Front plate of a tailstock's cover, on the side toward the hot, powder-covered work. Datum: the quill's axis, y up.
- A barrel flange of 290 mm diameter passes through it at the datum.
- It closes a folded hood and its side door, together 596 mm wide from y = -571 to -125, then narrows to 370 mm at y = 162.
- Two M6 threads in the spindle housing at x = ±128, y = -240. The housing is shifted up to 0.5 mm sideways when it is aligned.
- Two M6 threads in the fixed sole at x = ±220, y = -560.
- A control box at x = -215, y = -130: a 16 mm cable neck there, and M5 threads 45 mm above and below.
- A pull handle with 12 mm legs 210 mm apart; it takes about 60 N.

This plate is screwed to two things that move against each other during alignment: the sole and the housing. Round holes at both could bind. So the sole gets plain 6.6 mm holes, and the housing gets slots of 9 x 6.6 mm lying sideways, which allow ±1.5 mm for the 0.5 mm shift.

The opening round the barrel is 294 mm, 2 mm clear all round, so the flange can't touch it after alignment either.

The blank is laser cut from 3.04 mm S235. Its outline follows the hood's outside, with the two top corners rounded to match the bends, and the hood's edge is welded to its back. The same sheet is stiff enough for the handle, which is welded on.

For the control box there is one 16.5 mm hole for the neck and two of 5.5 mm for its screws. All holes come from the same cut.

The part in build123d (millimetres):

```python
"""Tailstock face."""

from build123d import *

CLEARANCE = {3: 3.4, 4: 4.5, 5: 5.5, 6: 6.6, 8: 9, 10: 11, 12: 13.5, 16: 17.5, 20: 22}
SHEET = 3.04
CUT = Mode.SUBTRACT
UP = Location()
RIGHT = Rot(0, 90, 0)
SIDE_VIEW = Plane.YZ.location


def grid(xs, ys, z=0.0, way=UP):
    return [Pos(x, y, z) * way for x in xs for y in ys]


def pair(half):
    return (-half, half)


def within(frames, places):
    """The places, in each of the frames."""
    return [frame * place for frame in (frames if isinstance(frames, list) else [frames]) for place in places]


CENTRE_H = 575
ON_CENTRE = Pos(0, 0, CENTRE_H) * SIDE_VIEW
SOLE_W = 590
SOLE_T = 30
CAP_D = 290
FACE_HOLES, FACE_SLOT_L = grid(pair(128), [-240]), 9  # slots in the face plates follow the housing, wherever it is aligned on its sole
SOLE_END_HOLES = grid([0], pair(220), SOLE_T / 2, RIGHT)
STATION_HOLES = grid([0], pair(45))
STATION_NECK_D = 16
TAIL_STATION = Pos(-215, -130, SHEET)
TAIL_TOP = 737
TAIL_TOP_W = 370
TAIL_KNEE = 450
TAIL_SKIRT = 4


def rounds(stack, mode=Mode.ADD, at=UP, play=0.0):
    """Cylinders (diameter, from z, to z) on one axis."""
    for d, z0, z1 in stack:
        with Locations(*within(at, [Pos(0, 0, (z0 + z1) / 2)])):
            Cylinder(d / 2 + play, abs(z1 - z0) + 2 * play, mode=mode)


def drill(places, d, depth, rise=0.0):
    rounds([(d, -depth, rise)], CUT, places)


def outline(points, radii=()):
    """A polygon, with the corners (index, radius) rounded."""
    with BuildSketch() as sketch:
        Polygon(*points, align=None)
        for k, r in radii:
            fillet(sketch.vertices().sort_by_distance((*points[k], 0))[0], r)
    return sketch.sketch


def prism(sketch, z0, z1, at=UP, mode=Mode.ADD, taper=0.0):
    face = (at * Pos(0, 0, z0) * sketch).faces()
    way = Plane(at).z_dir * (1 if z1 > z0 else -1)
    extrude([f if f.normal_at().dot(way) > 0 else -f for f in face], amount=abs(z1 - z0), taper=taper, mode=mode)


def face_plate_holes():
    rounds([(CAP_D + 4, 0, SHEET)], CUT)
    drill(within(ON_CENTRE.inverse(), SOLE_END_HOLES), CLEARANCE[6], 0, SHEET)
    with BuildSketch() as slots, Locations(*FACE_HOLES):
        SlotOverall(FACE_SLOT_L, CLEARANCE[6])
    prism(slots.sketch, 0, SHEET, mode=CUT)


def station_holes(at):
    drill([at], STATION_NECK_D + 0.5, SHEET)
    drill(within(at, STATION_HOLES), CLEARANCE[5], SHEET)


TAIL_Y = SOLE_W / 2 + SHEET


def tailstock_end():
    half = [(TAIL_Y, TAIL_SKIRT), (TAIL_Y, TAIL_KNEE), (TAIL_TOP_W / 2, TAIL_TOP)]
    prism(outline([(y, z - CENTRE_H) for y, z in half + [(-y, z) for y, z in half[::-1]]], [(2, 2 * SHEET), (3, 2 * SHEET)]), 0, SHEET)


with BuildPart() as face:
    tailstock_end()
    face_plate_holes()
    station_holes(TAIL_STATION)

result = face.part
```
